A joystick on a ride-on toy doubles as a child's handhold, and this part mounts it on the steel frame.

In front of the part is the end of a 25 × 25 × 1.5 mm steel tube, closed at its far end. Behind it sits the joystick's flange, 46 × 30 mm and 3 mm thick, centred on the tube. The flange has four 4.5 mm holes, 17.5 mm to each side and 9 mm above and below the centre, for M4 screws driven from the joystick's side. Nobody can reach behind to hold a nut.

A rider who stumbles puts 200 N on the grip, backwards or sideways, 90 mm above the tube's axis and 57 mm behind the mounting face. The joystick must be replaceable. Two per toy, 20,000 a year.

With no access for nuts, the part itself must hold the threads. It is a 4 mm S235 plate, which gives M4 a full diameter of thread. It is blanked to 48 × 32 mm, 1 mm larger than the flange all round, with 3 mm corners.

The four holes lie 5 mm outside the tube's walls, so screw points pass beside the tube. A backward pull makes 18 N m. Prying about the flange's lower edge, it loads each upper screw with about 400 N. Over that 5 mm, a strip 16 mm wide sees 2,000 / 43 = 47 MPa.

The plate is welded to the tube and tapped afterwards, so that heat and spatter can't spoil the threads. Without the 6 mm hole in the middle the tube would be sealed at both ends. The hole lets out hot air during welding and liquid after washing.

CAD program (CadQuery, mm):

```python
"""Stick plate, drawn lying flat: x runs sideways, y is up on the toy and z points back to the joystick.
The origin lies on the tube's axis, in the face that is welded to the tube."""

import cadquery as cq

PLATE = 4
STICK_FLANGE = (23, 15, 3)
STICK_SCREWS = [(x, z) for x in (-17.5, 17.5) for z in (-9, 9)]  # about the middle of the stick plate

plate = (
    cq.Workplane("XY")
    .rect(2 * (STICK_FLANGE[0] + 1), 2 * (STICK_FLANGE[1] + 1))
    .extrude(PLATE)
    .edges("|Z")
    .fillet(3)
    .faces(">Z")
    .workplane(origin=(0, 0, 0))
    .hole(6)
    .pushPoints(STICK_SCREWS)
    .hole(4)  # M4
)

result = plate
```
